Two of these carry the most heavily loaded intermediate gear of a robot servo, one at each end of its axle. Heights run up from the face of the aluminium housing.

- Housing bores: 4.50 mm; one is 2.2 deep, the other open, with a motor's face 2.1 below
- Journal: hardened and ground steel, 2.98 mm across
- The gears bear endwise on a face at z = 0.6, over a ring at least 4 mm across
- Round one of the bushes, from z = 0.3 up, a wheel turns with a 5.7 mm recess; its gear rests on that bush's face with next to no thrust, at up to 2,900 rpm
- Up to 360 N sideways at stall, for a second at a time; the axle turns at 200 rpm running free
- Greased at assembly, never again
- 30,000 a year

A high load at slow speed with one greasing suits phosphor bronze on a hard journal. The faster gear rubs on the flange at 0.8 m/s at most, but with next to no load, which greased bronze bears too. The piece is small and round, so it is turned from bar and its bore reamed.

Below the flange it is 4.52 mm across, a press of 0.02 in the housing, and 2 mm long. That ends it 0.1 short of the motor and 0.2 short of the blind bore's floor. The bore is 3.00 mm. It closes slightly when pressed in, and leaves about 0.015 mm of play on the journal.

The flange is 0.6 mm thick, which puts the thrust face at the height asked for, so no shims are needed. It is 5.5 across: wider than the 4 mm ring, and 0.1 clear all round in the wheel's recess. The bore runs on through the flange. Less its 0.15 chamfer, it bears over 2.45 mm, or 360 / (3 × 2.45) = 49 MPa at stall.

The model, in CadQuery:

```python
"""Bush."""

import cadquery as cq

BREAK = 0.15  # chamfer of small turned edges
SLACK = 0.1  # chamfer of the flange's rim
PRESS = 0.02
BUSH_BORE = 3
BUSH_D, BUSH_L, FLANGE_D, FLANGE_T = 4.5, 2, 5.5, 0.6


def bush_profile():
    """Origin under the flange."""
    body, flange, bore = (BUSH_D + PRESS) / 2, FLANGE_D / 2, BUSH_BORE / 2
    return [
        (body - BREAK, -BUSH_L),
        (body, -BUSH_L + BREAK),
        (body, 0),
        (flange, 0),
        (flange, FLANGE_T - SLACK),
        (flange - SLACK, FLANGE_T),
        (bore + BREAK, FLANGE_T),
        (bore, FLANGE_T - BREAK),
        (bore, -BUSH_L),
    ]


bush = cq.Workplane("XZ").polyline(bush_profile()).close().revolve(360, (0, 0, 0), (0, 1, 0))

result = bush
```
